The plastic front cover of a pallet truck stands edge to edge above a steel skirt, and a light push could drive its lower edge in behind the steel. This part backs that edge up. Measure from a pair of M4 threaded holes in the skirt, 20 mm apart on a level line, and from the skirt's inner face. The skirt ends 66 mm above the holes. The cover is 3 mm thick and begins 1 mm higher, with its inner face about 2.5 mm further into the truck. The cover is fitted from the front after this part is in place, and must not have to be forced on. Allow for a push of 30 N. Each truck has two, so 300 are needed a year.

A 6 mm plate of S235, milled thinner at the top, keeps the cover's edge from dropping in behind the skirt. It is laser-cut, 36 mm wide, and needs no tool of its own at 300 a year.

The lower part lies flat on the skirt, with two 4.5 mm holes for the screws. It ends in a ledge 66 mm above them, level with the skirt's edge. From there the plate is milled back by 3.5 mm, which leaves 2.5 mm, and runs straight up to 90 mm. That puts it about 1 mm behind the cover, so the cover slides on freely. It overlaps the cover's edge by 23 mm.

The 30 N push acts about 75 mm above the screws. Across the holes 27 mm of width remains, and the stress there is 30 x 75 / 162 = 14 MPa.

The upper part stands 3.5 mm behind the skirt's inner face and the cover is only 3 mm thick, so a push takes the cover's edge 0.5 mm past the steel. A bent strip of 2 mm would give about 0.8 mm more at 30 N, and the edge could then drop into the gap between skirt and strip. Here the lower part fills that gap up to the skirt's edge, and the plate bends by less than 0.1 mm, so the cover's edge has only the ledge beneath it. A flat strip on a packing plate would do the same, but with two pieces to hold while the screws are started. The screws are M4 x 10: 6 mm in the plate and 4 mm in the skirt.

The model, in OpenSCAD:

```openscad
// Cover clip. Stands behind the cover's lower edge.

$fn = 96;

SIDES = [-1, 1];
CLEAR_4 = 4.5;  // ISO 273, medium
CLIP_PITCH = 20;

width = 36;
thickness = 6;
eps = 0.01;

difference() {
    // The ledge at 66 is level with the skirt's edge, so the cover's edge can't drop in behind the skirt
    rotate([90, 0, 0])
        linear_extrude(width, center = true)
            polygon([[0, -10], [thickness, -10], [thickness, 90], [3.5, 90], [3.5, 66], [0, 66]]);

    for (k = SIDES)
        translate([-eps, k * CLIP_PITCH / 2, 0])
            rotate([0, 90, 0])
                cylinder(d = CLEAR_4, h = thickness + 2 * eps);
}
```
